The case stays in an oven panel and receives a draw-out controller. Sizes in mm, from the bezel's front and centre, seen from the front.
- Panel: 1 to 5 thick, front face at 14 deep, cutout 68 +0.7 square.
- Bezel: 72 square, 2 wall, ends at 12. Side barbs 12 wide, at 25 to 28, reach ±32.3.
- Boards: upright, 1.6 thick, outer faces ±26.6; 63 high at 9.8, 59.8 at 107.8. The right one has a rear slot, 3 wide, 24 deep, 2.75 up. Never upside down: fork tips at 87.6.
- Terminals: ±17 across, 9.5 pitch; four upwards from -23.75 left, five downwards from +23.75 right, third place empty. Inserts 4×5.7, heads 6.4×0.6; tangs 5.6×0.8, 8.8 further out, 2 up (left) or down (right). Lugs 7 wide.
- Clamps, top and bottom: the feet of two spring wings press on the panel's back. Hooks 4×1.5 at ±6.25, toes 1.6, 13 and 31 behind the feet; pawl 8 wide, teeth from 46 behind the feet, 0.5 pitch. The feet travel 12 rearward from the panel's front face.

110 V, 6 W of heat, 40 N wire pull. 10,000 a year.

Mains inside and this volume call for moulded V-0 PC-ABS. The body is 67.5 mm square to pass the cutout, with 2 mm walls and 1° of taper to leave the core. A 72 mm flange stops it on the panel, and a lip centres the bezel.

The 6 W leaves by convection, so top and bottom have 41 slots each, 12 x 2.5 mm. Slides form these together with the clamps' keyholes and racks. Two windows in the sides catch the barbs.

A 2 mm rear wall is too thin for a 5.7 mm insert, so bosses bring it to 6.5 mm. They also give the tangs a long, close slot. Barriers 7 mm high part the lugs and leave 7.9 mm between them.

Ramped rails and pointed ribs steer the boards to the forks. One more rib fits the slotted board only. Upside down, the other board meets it at 86 mm, 1.6 mm before the forks.

CAD program (FreeCAD, mm):

```python
"""Case. Vented sleeve with flange, board grooves and terminal barriers; z is the depth, y is up and x runs to the left, seen from the front"""

import FreeCAD as App
import Part
from FreeCAD import Vector
from math import radians, sqrt, tan

FACE = 72
FACE_R = 0.8
MIDDLE = FACE / 2
WALL = 2
DRAFT = 1
RIB_DRAFT = 0.5
SLOT_DRAFT = 3
PLAY = 0.15
BEZEL_D, CASE_END = 12, 115
PANEL, FLOOR = BEZEL_D + WALL, CASE_END - WALL  # back of the flange; inside of the rear wall
BODY, BODY_R = 67.5, 3  # passes the 68 +0.7 square cutout of IEC 61554
LIP, LIP_H, LIP_EDGE, LEAD_IN = 1.4, 1.8, 0.4, 0.7
ARM_W = 12
BARB_L = 3
BARB_AT = 25
BARB_PLAY = 0.25
GRIP_GAP = 1
VENT, VENT_X, VENT_PITCH, VENTS_FROM = (12, 2.5), 16.4, 4.5, 18
VENTS = [(x, VENTS_FROM + k * VENT_PITCH) for x in (-VENT_X, VENT_X, 0) for k in range(0 if x else 10, 17)]  # the middle row clears the rack
BOARD_T = 1.6
TERMINAL_X = 17
TERMINAL_PITCH = 9.5
PLACES = [(k - 2.5) * TERMINAL_PITCH for k in range(6)]
POWER_TERMINALS, CONTROL_TERMINALS = PLACES[:4], PLACES[:2] + PLACES[3:]  # an empty place parts the alarm contact from the sensor
BEND_R = 2.4
FORK_W, FORK_Y, FORK_SLOT = 5.6, 2, 1  # FORK_Y: from the screw to the fork's middle plane
TANG_BARB = 0.3
INSERT_D = 4
INSERT_HEAD = (6.4, 0.6)
SEAT_D = 8
SEAT_H = 4.5
SEAT_W = 3.6
BARRIER_T, BARRIER_H, BARRIER_BACK, BARRIER_L = 1.6, 7, 6, 18.5
SPACER_L = 50
SIDE_X = SPACER_L / 2 + BOARD_T
FORK_X = SIDE_X - BOARD_T / 2 - TERMINAL_X
KEYWAY_Y = PLACES[2] + FORK_Y
RAIL_L, RAIL_RAMP, RAILS = 56, 14, [FORK_Y + s * 2 * TERMINAL_PITCH for s in (-1, 1)]
GROOVE_L, GROOVE_H, GROOVE_RAMP = 36, 2.7, (1.2, 5)
STOP_L, STOP_H = 27, 6.8
KEYHOLE_AT, CLAMP_TRAVEL = 10, 12  # a clamp lifts off only at its keyholes
CLAMP_W = 14
CLAMP_T = 2
HOOKS = (13, 31)
HOOK_L = 4
HOOK_T = 1.5
HOOK_TOE = 1.6
PAWL_AT = 46
TOOTH_PITCH, TOOTH_L, TOOTH_H, RACK_W, RACK_TEETH = 0.5, 0.45, 0.4, 8.6, 28
OVERRUN = 0.3  # from the wings' feet to the flange, with the pawl at the rack's first tooth
HALF_TURNS = [App.Placement(Vector(0, 0, 0), App.Rotation(Vector(0, 0, 1), angle)) for angle in (0, 180)]
# on the roof, x runs across, y along the case and z out of the wall
ROOF = App.Placement(
    Vector(0, BODY / 2, PANEL),
    App.Rotation(Vector(0, 0, 1), 180) * App.Rotation(Vector(1, 0, 0), 90 - DRAFT),
)
CLAMP_WALLS = [turn * ROOF for turn in HALF_TURNS]
BAYS = [
    turn * App.Placement(Vector(TERMINAL_X, up, 0), App.Rotation())
    for turn, row in zip(HALF_TURNS, (POWER_TERMINALS, CONTROL_TERMINALS))
    for up in row
]


def room(depth):
    """Half the inside width of the tapered case."""
    return BODY / 2 - WALL - (depth - PANEL) * tan(radians(DRAFT))


def long_edges(part):
    return [e for e in part.Edges if e.BoundBox.ZLength > FACE]


def edges_at(part, z):
    return [e for e in part.Edges if abs(e.CenterOfMass.z - z) < 0.001]


def placed(shape, place):
    return shape.transformed(place.toMatrix())


def around(middle, size):
    """Low and high end of a size centred on middle."""
    return middle - size / 2, middle + size / 2


def block(x, y, z, height, taper):
    """Block that starts at z on the ranges x and y and narrows by the taper; a negative height goes down."""
    inset = abs(height) * tan(radians(taper))
    bottom = (x[0], x[1], y[0], y[1])
    top = (x[0] + inset, x[1] - inset, y[0] + inset, y[1] - inset)
    if height < 0:
        bottom, top = top, bottom
    low, high = sorted((z, z + height))
    # a wedge narrows along y, so it is made lying down
    wedge = Part.makeWedge(
        bottom[0], low, -bottom[3], -top[3], top[0],
        bottom[1], high, -bottom[2], -top[2], top[1],
    )
    return wedge.rotated(Vector(0, 0, 0), Vector(1, 0, 0), 90)


def polygon(points):
    return Part.Face(Part.makePolygon(points + points[:1]))


def rounded_square(size, radius, z):
    """Outline of a square with round corners."""
    side, end = size / 2, size / 2 - radius
    mid = end + radius * sqrt(0.5)
    points = [(side, -end), (side, end), (mid, mid), (end, side)]
    edges = []
    for _ in range(4):
        a, b, c, d = [Vector(x, y, z) for x, y in points]
        edges += [Part.LineSegment(a, b).toShape(), Part.Arc(b, c, d).toShape()]
        points = [(-y, x) for x, y in points]
    return Part.Wire(edges)


def slot(length, width, z):
    """Outline of a slot along x."""
    r = width / 2
    end = length / 2 - r
    a, b, c, d = Vector(-end, -r, z), Vector(end, -r, z), Vector(end, r, z), Vector(-end, r, z)
    return Part.Wire([
        Part.LineSegment(a, b).toShape(),
        Part.Arc(b, Vector(end + r, 0, z), c).toShape(),
        Part.LineSegment(c, d).toShape(),
        Part.Arc(d, Vector(-end - r, 0, z), a).toShape(),
    ])


def case_room():
    """The hollow of the case."""
    width = around(0, 2 * room(BEZEL_D))
    hollow = block(width, width, BEZEL_D, FLOOR - BEZEL_D, DRAFT)
    hollow = hollow.makeFillet(BODY_R - WALL, long_edges(hollow))
    hollow = hollow.makeFillet(WALL / 4, edges_at(hollow, FLOOR))
    # lead-in for the barbs
    lead_in = block(around(0, 2 * (room(BEZEL_D) + LEAD_IN)), around(0, ARM_W + 4 * GRIP_GAP), BEZEL_D, 2 * LEAD_IN, 30)
    return hollow.fuse(lead_in).removeSplitter()


def board_guides():
    """Ramped rails on a side wall steer a board behind the pointed ribs on roof and floor."""
    outer, inner, wall = SIDE_X + PLAY, SIDE_X - BOARD_T - PLAY, room(FLOOR) + WALL - 2 * PLAY
    ribs = [block((outer, wall), around(y, WALL), FLOOR, -RAIL_L, RIB_DRAFT) for y in RAILS]
    # the tall rib stops the electronics short of the forks if they go in on their side
    for s, height, length in ((1, GROOVE_H, GROOVE_L), (-1, GROOVE_H, GROOVE_L), (-1, STOP_H, STOP_L)):
        edge = room(FLOOR) - height
        ribs.append(block((inner - WALL, inner), sorted((s * edge, s * wall)), FLOOR, -length, RIB_DRAFT))
    rail_end, groove_end = FLOOR - RAIL_L, FLOOR - GROOVE_L
    ramps = [
        polygon([Vector(x, -MIDDLE, z) for x, z in points]).extrude(Vector(0, 2 * MIDDLE, 0))
        for points in (
            ((outer, rail_end), (outer, rail_end + RAIL_RAMP), (wall, rail_end)),
            ((inner, groove_end), (inner - GROOVE_RAMP[0], groove_end), (inner, groove_end + GROOVE_RAMP[1])),
        )
    ]
    return ribs[0].fuse(ribs[1:]).cut(ramps).removeSplitter()


def terminal_holes():
    """Counterbored hole of an insert, and the close slot of a fork, eased for its bend."""
    depth = WALL + SEAT_H
    holes = [
        Part.makeCylinder(d / 2, length, Vector(0, 0, CASE_END - length))
        for d, length in ((INSERT_D, depth), INSERT_HEAD)
    ]
    holes.append(block(around(FORK_X, FORK_W), around(FORK_Y, FORK_SLOT), CASE_END - depth, depth, -RIB_DRAFT))
    holes.append(block(
        around(FORK_X, FORK_W + 2 * TANG_BARB), around(FORK_Y - BEND_R / 4, FORK_SLOT + BEND_R),
        CASE_END, -0.75 * BEND_R, SLOT_DRAFT,
    ))
    return holes[0].fuse(holes[1:]).removeSplitter()


def ratchet_teeth(count):
    """Section of a row of teeth that ride forward and hold rearward."""
    points = [Vector(0, PAWL_AT, CLAMP_T)]
    for k in range(count):
        start = PAWL_AT + k * TOOTH_PITCH
        end = start + TOOTH_L
        points += [Vector(0, start, 0), Vector(0, end, -TOOTH_H), Vector(0, end, 0)]
    points.append(Vector(0, end, CLAMP_T))
    return polygon(points)


guides, holes = board_guides(), terminal_holes()

case = block(around(0, BODY), around(0, BODY), PANEL, CASE_END - PANEL, DRAFT)
case = case.makeFillet(BODY_R, long_edges(case))
case = case.makeFillet(WALL, edges_at(case, CASE_END))

# flange
inset = (PANEL - BEZEL_D) * tan(radians(DRAFT))
flange = Part.makeLoft(
    [rounded_square(FACE, FACE_R, BEZEL_D), rounded_square(FACE - 2 * inset, FACE_R - inset, PANEL)], True, True
)
case = case.fuse(flange).removeSplitter()

# lip that centres the bezel
lip = FACE - 2 * (WALL + PLAY)
rim, opening = [
    Part.Face(rounded_square(size, radius, BEZEL_D)).extrude(Vector(0, 0, -LIP_H))
    for size, radius in ((lip, FACE_R + LIP), (lip - 2 * LIP, FACE_R))
]
gap_w = ARM_W + 4 * GRIP_GAP
gap = Part.makeBox(FACE, gap_w, LIP_H, Vector(-FACE / 2, -gap_w / 2, BEZEL_D - LIP_H))
case = case.fuse(rim.cut(opening).cut(gap)).removeSplitter()
case = case.makeChamfer(LIP_EDGE, edges_at(case, BEZEL_D - LIP_H))

case = case.cut(case_room())
case = case.fuse([placed(guides, turn) for turn in HALF_TURNS]).removeSplitter()

# key rib: the electronics can't go in upside down
key_x = BOARD_T - SIDE_X + 1
key_l = room(FLOOR) - SIDE_X + BOARD_T + 2
key_rib = block((key_x - key_l, key_x), around(-KEYWAY_Y, WALL), FLOOR, -STOP_L, RIB_DRAFT)
case = case.fuse(key_rib).removeSplitter()

# barriers behind and between the terminals
back = TERMINAL_X - BARRIER_BACK
behind = [
    placed(
        block(
            (back, back + BARRIER_T), (row[0] - TERMINAL_PITCH / 2, row[-1] + TERMINAL_PITCH / 2),
            CASE_END, BARRIER_H, DRAFT,
        ),
        turn,
    )
    for turn, row in (
        (HALF_TURNS[0], POWER_TERMINALS),
        (HALF_TURNS[1], CONTROL_TERMINALS[:2]),
        (HALF_TURNS[1], CONTROL_TERMINALS[2:]),
    )
]
case = case.fuse(behind).removeSplitter()
between = [
    placed(block((back, back + BARRIER_L), around(y, BARRIER_T), CASE_END, BARRIER_H, DRAFT), turn)
    for turn, row in zip(HALF_TURNS, (POWER_TERMINALS, CONTROL_TERMINALS))
    for y in sorted({up + s * TERMINAL_PITCH / 2 for up in row for s in (-1, 1)})
]
case = case.fuse(between).removeSplitter()

# bosses of inserts and forks
boss = Part.makeCone(
    SEAT_D / 2 - SEAT_H * tan(radians(DRAFT)), SEAT_D / 2, SEAT_H, Vector(0, 0, FLOOR - SEAT_H)
)
case = case.fuse([placed(boss, bay) for bay in BAYS]).removeSplitter()
seat_x = INSERT_D / 4
seat = block((seat_x, seat_x + room(FLOOR) - TERMINAL_X), around(FORK_Y, SEAT_W), FLOOR, -SEAT_H, DRAFT)
case = case.fuse([placed(seat, bay) for bay in BAYS]).removeSplitter()
case = case.cut([placed(holes, bay) for bay in BAYS])

# vents, and keyholes for the clamps' hooks
inside, through = -WALL - PLAY, WALL + 2 * PLAY
spread = 2 * through * tan(radians(SLOT_DRAFT))
vent = Part.makeLoft(
    [slot(VENT[0], VENT[1], inside), slot(VENT[0] + spread, VENT[1] + spread, inside + through)], True, True
)
openings = [vent.translated(Vector(x, y, 0)) for x, y in VENTS]
for y in HOOKS:
    for s in (-1, 1):
        openings.append(block(
            around(s * (CLAMP_W - HOOK_T) / 2, HOOK_T + 3 * PLAY),
            around(y + CLAMP_TRAVEL / 2, HOOK_L + CLAMP_TRAVEL),
            inside, through, -SLOT_DRAFT,
        ))
        openings.append(block(
            around(s * (CLAMP_W - HOOK_T + HOOK_TOE) / 2, HOOK_T + HOOK_TOE + 3 * PLAY),
            around(y + KEYHOLE_AT, HOOK_L + 2 * PLAY),
            inside, through, -SLOT_DRAFT,
        ))
for wall in CLAMP_WALLS:
    case = case.cut([placed(opening, wall) for opening in openings])

# racks
rack = ratchet_teeth(RACK_TEETH).extrude(Vector(RACK_W, 0, 0)).translated(Vector(-RACK_W / 2, OVERRUN, 0))
case = case.cut([placed(rack, wall) for wall in CLAMP_WALLS])

# latch windows
window_w = ARM_W + 4 * PLAY
case = case.cut(Part.makeBox(FACE, window_w, BARB_L + 1, Vector(-FACE / 2, -window_w / 2, BARB_AT - BARB_PLAY)))

result = case.removeSplitter()
Part.show(result)
```
